Each leg of a small picking robot is a carbon tube, 45 mm outside and 39 inside, that leans inward by 8° and needs a foot to join it to a machine bed. Measured outward from where the tube's axis meets the bed, a keyway 10 mm wide and 5 deep runs crosswise at 46.9 mm, for a 10 × 8 × 45 parallel key, and two M6 bolts stand at 65.9 mm, 31 mm apart; the tube's square end is 17 mm above the bed on its axis. On a plain bench the key is left out, a crash can pull up the leg with 1.2 kN, and 240 feet are needed a year in dry rooms.

The sole must lie flat while the tube leans by 8°, so the foot is milled from 6061-T6 in three settings: socket and outline square to the leg, then, on an angle plate, pad and holes from above, and last sole and keyway from below.

The socket is 35 mm deep with 0.1 mm of glue all round, and the tube stands on its floor, which fixes the leg's length. At 1.2 kN the bond carries 1200 / (π × 45 × 35) = 0.24 MPa. A 3 mm vent lets the air out as the tube goes in.

The keyway in the sole is 4 mm deep and holds the key tight. The key then stands out by 4 mm and can't touch the floor of the bed's 5 mm keyway, so the foot always rests on its sole.

The pad is 19 mm thick. Pulled up by 1.2 kN at the tube's axis, it bends to about 35 MPa through the two 6.6 mm bolt holes.

The model, in CadQuery:

```python
"""Foot. The socket's mouth is the origin; z runs up the leg, the pad points to +y."""

import math
import cadquery as cq

SIDES = (-1, 1)
KEY_Y, KEY_W, KEY_H, KEY_L, KEY_SEAT, KEY_PRESS = 402, 10, 8, 45, 4, 0.02
BED_Z = KEY_H - KEY_SEAT
CAP = {3: (5.5, 2.5, 0.5, 3.4, 6.5), 4: (7, 3, 0.7, 4.5, 8), 5: (8.5, 4, 0.8, 5.5, 10), 6: (10, 5, 1, 6.6, 11), 8: (13, 6, 1.25, 9, 15)}
CLEAR = {d: row[3] for d, row in CAP.items()}
GLUE = 0.1
VENT_D = 3  # lets the air out of a tube while it is bonded
LEAN, LEG_TOP_Y, LEG_TOP_Z, LEG_FREE = 8, 283, BED_Z + 513, 466
LEG_D = 45
SOCKET_D = 50
TAB_REACH = 75
TAB_R = 2
SOCKET_FILLET = 3
FOOT_DEPTH, FOOT_SOCKET_L, PAD_T = 35, 40, 19
FOOT_HOLE_Y, FOOT_HOLE_X = 421, 15.5
FOOT_Y = LEG_TOP_Y + LEG_FREE * math.sin(math.radians(LEAN))
FOOT_Z = LEG_TOP_Z - LEG_FREE * math.cos(math.radians(LEAN))


def socket_outline(length):
    """A leg socket with its tab, which points along +y, reaching down from the mouth."""
    r = SOCKET_D / 2
    return (
        cq.Workplane("XY")
        .moveTo(r, 0)
        .lineTo(r, TAB_REACH)
        .lineTo(-r, TAB_REACH)
        .lineTo(-r, 0)
        .threePointArc((0, -r), (r, 0))
        .close()
        .extrude(-length)
        .edges("|Z and >Y")
        .fillet(TAB_R)
    )


def level(height):
    """The level plane at that height over a socket's mouth, in the frame of the leaning leg."""
    normal = cq.Vector(0, math.sin(math.radians(LEAN)), math.cos(math.radians(LEAN)))
    return cq.Workplane(cq.Plane(normal * height, (1, 0, 0), normal))


def socket_seat(depth):
    """The bore for a leg tube, down from its mouth; the tube stands on its floor."""
    bore = LEG_D / 2 + GLUE
    return (
        cq.Workplane("XZ")
        .polyline([(0, 0), (bore + 0.5, 0), (bore, -0.5), (bore, -depth), (0, -depth)])
        .close()
        .revolve(360, (0, 0), (0, 1))
    )


FOOT_SOLE = BED_Z - FOOT_Z

socket = cq.Workplane(cq.Plane((0, 0, -FOOT_SOCKET_L), (0, -1, 0), (0, 0, 1))).cylinder(
    FOOT_SOCKET_L, SOCKET_D / 2, centered=(True, True, False)
)
below_sole = level(FOOT_SOLE).rect(4 * TAB_REACH, 4 * TAB_REACH).extrude(-2 * TAB_REACH)
above_pad = (
    level(FOOT_SOLE + PAD_T)
    .center(0, SOCKET_D - 10 + TAB_REACH / 2)
    .rect(2 * SOCKET_D, TAB_REACH)
    .extrude(PAD_T)
)
holes = (
    level(FOOT_SOLE)
    .pushPoints([(s * FOOT_HOLE_X, FOOT_HOLE_Y - FOOT_Y) for s in SIDES])
    .circle(CLEAR[6] / 2)
    .extrude(PAD_T)
)
keyway = (
    level(FOOT_SOLE)
    .center(0, KEY_Y - FOOT_Y)
    .slot2D(KEY_L + 0.2, KEY_W - KEY_PRESS)
    .extrude(KEY_SEAT)
)
vent = cq.Workplane("XY").circle(VENT_D / 2).extrude(-2 * FOOT_SOCKET_L)

foot = (
    cq.Workplane("XY", origin=(0, 0, -2 * FOOT_SOCKET_L))
    .circle(2 * TAB_REACH)
    .extrude(FOOT_SOCKET_L)
    .union(socket)
    .edges("%CIRCLE")
    .edges(cq.selectors.RadiusNthSelector(0))
    .edges("<Z")
    .fillet(SOCKET_FILLET)
    .intersect(socket_outline(2 * FOOT_SOCKET_L))
    .cut(below_sole)
    .cut(above_pad)
    .cut(socket_seat(FOOT_DEPTH))
    .cut(holes)
    .cut(keyway)
    .cut(vent)
)

result = foot
```
